- Carries a servo motor's rotor and drives the customer's pulley.
- Datum: mounting face, rearward positive.
- Output: 15.86 mm, from -50.8. Key 4.76 mm square, 34.93 long, 17.9 over shaft and key. A pulley pushed home must clear the pilot at -3.18.
- Seal lip for 20 mm, near 0.
- Front bearing: bore 20, from 6.5 to 20.5, locates the shaft both ways. It goes on from the output end.
- Rotor hub: bore 24 H7, from 41.2 to 161.4, with a notch for a 3 mm pin at 43.7.
- Rear bearing: bore 15, from 180.2 to 191.2.
- Then a 10 mm spacer, a resolver rotor (bore 12.7, 25.8 long, 3 mm key) and an M12x1 nut.
- Key, pin and resolver key share one angle.
- Loads: 15.1 N m; 600 N across at -25.4; 250 N axially. 5,300 rpm.
- 3,000 a year.

All seats must run true to each other, so the shaft is turned from C45 between centres and ground in one holding. It steps down from a 27 mm collar toward both ends, so every piece slides on over smaller diameters.

The centre holes are 60° cones, 4.25 mm across at the mouth, with a 2 mm pilot bore. The usual 60° centre bears on the cone, and its point, which reaches 3.7 mm in, runs free in the bore, which is 4.5 mm deep. A plain 90° cone of that width is only 2.1 mm deep, so the centre would stand on its point.

The output shoulder is at -3.7, 0.5 mm proud of the pilot. Bending there is 600 × 21.7 / 392 = 33 MPa, with a 0.8 mm root radius.

The seal's track is hardened and 19.96 mm across, so the bearing passes over it to its 20.01 mm seat. That bearing is held between the collar and a circlip, whose sharp groove raises 28 MPa of bending to about 85.

The hub's seat is 24.05 mm, for a shrink fit. It bears on two 28 mm lands with a relief between, which leaves less to grind. The rear bearing stops on a 20 mm shoulder.

Keyseats and pin hole are cut in line, so the resolver keeps its angle to the magnets.

The model, in CadQuery:

```python
"""Shaft."""

import math
import cadquery as cq

shaft_d = 15.86
shaft_out = 50.8
key_w = 4.76
over_key = 17.9
keyseat_len = 38
neck_len = 41.5
housing_len = 120.7
rear_at = neck_len + housing_len
ledge_len = 2.8
lead_in = 0.5
dowel_d = 3  # only for the defaults of dowel_hole(); the hub's pin has its own size
dowel_len = 12
dowel_press_d = dowel_d - 0.02
ream_stock = 0.2
front_bearing = (20, 47, 14, 28.6)  # bore, outside, width, over the inner ring
front_bearing_at = 6.5
retainer_at = front_bearing_at + front_bearing[2]
circlip_groove_d = 19
circlip_groove_w = 1.3
stack = 114  # length of the stator's core, from which the hub's length follows
core_at = neck_len + ledge_len
hub_bore = 24
hub_collar_w = 3
hub_len = stack + 2 * hub_collar_w + 0.2
hub_at = core_at - (hub_len - stack) / 2
hub_pin_d = 3
hub_pin_z = 2.5
hub_pin_r = 7  # its inner end
hub_pin_hole_d = hub_pin_d - 0.02
rear_bearing = (15, 35, 11, 21.4)  # 6202
rear_bearing_z = 18
resolver_z = 40
resolver_bore = 12.7
resolver_len = 25.8
resolver_mounting = 1  # the rotor's face, ahead of the stator's flange; size 21 takes 0.51 to 1.65
tail_key_w = 3
tail_key_len = 12
tail_keyseat_depth = 1.8
spacer_at = rear_at + rear_bearing_z + rear_bearing[2]
spacer_len = rear_at + resolver_z - resolver_mounting - spacer_at
nut_at = spacer_at + spacer_len + resolver_len
tail_key_at = nut_at - resolver_len / 2
shoulder_at = -3.7  # proud of the pilot, so a pulley that is pushed home runs clear
shaft_chamfer = 0.8
centre_d, centre_pilot_d, centre_depth = 4.25, 2, 4.5  # 60 degree centre holes; the pilot bore clears the centre's point
seal_track_d = 19.96
front_journal_d = front_bearing[0] + 0.01  # k5
collar_d = 27
hub_seat_d = hub_bore + 0.05  # ground to h6; the hub, reamed to H7, is shrunk on at 300 C
hub_land = 28
hub_relief_d = 23.5
abutment_d = 20
rear_journal_d = rear_bearing[0] + 0.01  # k5
tail_seat_d = resolver_bore - 0.02
nut_thread = 12
thread_relief_d, thread_relief_w = 10.5, 2.2
shaft_end = nut_at + 17
shaft_roots = {(shaft_d / 2, shoulder_at): 0.8, (front_journal_d / 2, retainer_at): 0.5, (hub_seat_d / 2, hub_at): 0.5,
               (abutment_d / 2, hub_at + hub_len): 0.8, (rear_journal_d / 2, rear_at + rear_bearing_z): 0.5}


def rise(length, angle):
    return length * math.tan(math.radians(angle))


def radial(r, z):
    """A place at the radius r, whose z points away from the axis."""
    return cq.Plane(origin=(r, 0, z), xDir=(0, 0, -1), normal=(1, 0, 0))


def dowel_hole(d=dowel_press_d, depth=dowel_len / 2):
    """Drilled and reamed, going down from z = 0; the dowel stops on the end of the reamed part."""
    r, drill_r = d / 2, (round(d) - ream_stock) / 2
    return (
        cq.Workplane("XZ")
        .polyline([(0, 0), (r + 0.3, 0), (r, -0.3), (r, -depth), (drill_r, -depth), (drill_r, -depth - 1),
                   (0, -depth - 1 - rise(drill_r, 31))])
        .close()
        .revolve(360, (0, 0, 0), (0, 1, 0))
    )


def centre_hole_profile():
    """A centre hole (radius, depth), from the drill's point to the mouth."""
    mouth, pilot = centre_d / 2, centre_pilot_d / 2
    return [(0, centre_depth + rise(pilot, 31)), (pilot, centre_depth), (pilot, rise(mouth - pilot, 60)), (mouth, 0)]


def shaft_profile():
    """The shaft's outside (radius, station), from the output end to the tail."""
    out, track, journal, collar = shaft_d / 2, seal_track_d / 2, front_journal_d / 2, collar_d / 2
    seat, relief, abutment, rear, tail = hub_seat_d / 2, hub_relief_d / 2, abutment_d / 2, rear_journal_d / 2, tail_seat_d / 2
    hub_end, bearing_at, c = hub_at + hub_len, rear_at + rear_bearing_z, lead_in
    return [(out - shaft_chamfer, -shaft_out), (out, shaft_chamfer - shaft_out), (out, shoulder_at),
            (track - c, shoulder_at), (track, shoulder_at + 2 * c), (track, front_bearing_at - circlip_groove_w),
            (circlip_groove_d / 2, front_bearing_at - circlip_groove_w), (circlip_groove_d / 2, front_bearing_at),
            (journal, front_bearing_at), (journal, retainer_at), (collar - c, retainer_at), (collar, retainer_at + c),
            (collar, hub_at), (seat, hub_at), (seat, hub_at + hub_land), (relief, hub_at + hub_land + 1),
            (relief, hub_end - hub_land - 1), (seat, hub_end - hub_land), (seat, hub_end - 2 * c), (seat - c, hub_end),
            (abutment, hub_end), (abutment, bearing_at), (rear, bearing_at), (rear, spacer_at - 2 * c), (rear - c, spacer_at - c),
            (tail, spacer_at - c), (tail, nut_at - thread_relief_w), (thread_relief_d / 2, nut_at - thread_relief_w),
            (thread_relief_d / 2, nut_at), (nut_thread / 2, nut_at), (nut_thread / 2, shaft_end - shaft_chamfer),
            (nut_thread / 2 - shaft_chamfer, shaft_end)]


points = [
    *[(r, depth - shaft_out) for r, depth in centre_hole_profile()],
    *shaft_profile(),
    *[(r, shaft_end - depth) for r, depth in reversed(centre_hole_profile())],
]
section = cq.Sketch().polygon([*points, points[0]])
for corner, radius in shaft_roots.items():
    section = section.reset().vertices(cq.selectors.NearestToPointSelector((*corner, 0))).fillet(radius)
section = section.reset()

shaft = cq.Workplane("XZ").placeSketch(section).revolve(360, (0, 0, 0), (0, 1, 0))

# NEMA 56C keyseat, open at the end
shaft = shaft.cut(
    cq.Workplane(radial(over_key - key_w - shaft_d / 2, -shaft_out))
    .slot2D(2 * keyseat_len, key_w)
    .extrude(key_w)
)

# In line with it, the hub's pin and the resolver's key
pin_hole = dowel_hole(hub_pin_hole_d, hub_seat_d / 2 - hub_pin_r).val()
shaft = shaft.cut(cq.Workplane(obj=pin_hole.moved(cq.Location(radial(hub_seat_d / 2, hub_at + hub_pin_z)))))
shaft = shaft.cut(
    cq.Workplane(radial(tail_seat_d / 2 - tail_keyseat_depth, tail_key_at))
    .slot2D(tail_key_len, tail_key_w)
    .extrude(tail_key_w)
)

result = shaft
```
